Fresh concrete escapes sideways through the gap between a screeding head's beam and the float behind it. Close that gap at both ends with this part, 240 a year.

Datum: auger axis for x, positive to the rear; finished floor for height.
- It fixes to the outside of an end plate with M8 bolts at x = 76 and 116, height 145. The plate ends at x = 145 and at height 120.
- The beam's rear skirt is at x = 141 and reaches down to 20 mm.
- The float begins at x = 213. Its end lies 3.3 mm inside the end plate's outer face, and it shakes.
- The auger throws surplus out of one end. Leave everything open below 110 mm up to x = 80.

The machine travels toward negative x, over mesh and stones. The concrete presses outward with about 40 N. It wears, so it must be replaceable.

It is a flat wearing plate, so I laser-cut it from 2.28 mm S355 and zinc-plate it. One shape serves both ends when turned over. Two 9 mm holes take the M8 bolts.

The lower edge lies on the floor line from the skirt, x = 141, to the rear, x = 288, where it overlaps the float's end by 75 mm. Concrete comes under the skirt up to 20 mm high. An edge that touched the floor only at the rear, and rose from there to about 50 mm near the skirt, would lie higher than that from the skirt back to x = 199, and the concrete would run out beneath it along 58 of the gap's 72 mm. So the edge rises ahead of the skirt instead, at 30 degrees to 32 mm at x = 85, and the front edge goes straight up from there to the strip. The plate therefore rides up over stones of up to that height instead of digging in.

Over the auger's outlet only a 34 mm high strip remains, 128 mm above the floor. The plate's weakest place is at the rear bolt, on the slanting line from the strip's inner corner to the top edge, where the hole leaves about 60 mm: 40 N acting about 100 mm behind the bolt and at worst 145 mm below it, at the floor, has a lever of 176 mm and gives 7 N m, or 135 MPa in bending. The line lies square to that lever, so no twist comes on top. S355 takes that. Lying flat on the end plate, it keeps the full 3.3 mm from the shaking float. Corners are rounded so that they do not catch.

The part in CadQuery (millimetres):

```python
"""Side shield, in the machine's coordinates: the auger's axis is at x = 1049, the finished floor at z = 60."""

import cadquery as cq

GA13 = 2.28
CLEAR = {3: 3.4, 4: 4.5, 5: 5.5, 6: 6.6, 8: 9, 10: 11, 12: 13.5, 16: 17.5}  # clearance holes
GRADE_Z = 60  # the finished floor, above the slab that the wheels stand on
SHIELD_BOLTS = [(1125, 205), (1165, 205)]


def end_guard(corners, bolts):
    guard = (
        cq.Workplane("XZ")
        .polyline([(x, z) for x, z, _ in corners])
        .close()
        .pushPoints(bolts)
        .circle(CLEAR[8] / 2)
        .extrude(GA13 / 2, both=True)
    )
    for x, z, radius in corners:
        guard = guard.edges(cq.selectors.NearestToPointSelector((x, 0, z))).fillet(radius)
    return guard


def make_side_shield():
    """Its lower edge lies on the floor from the beam's skirt back, and rises ahead of the skirt to pass over stones."""
    return end_guard([(1107, 222, 6), (1107, 188, 6), (1134, 188, 15), (1134, 92, 15), (1190, GRADE_Z, 4), (1337, GRADE_Z, 4), (1330, 222, 12)], SHIELD_BOLTS)


result = make_side_shield()
```
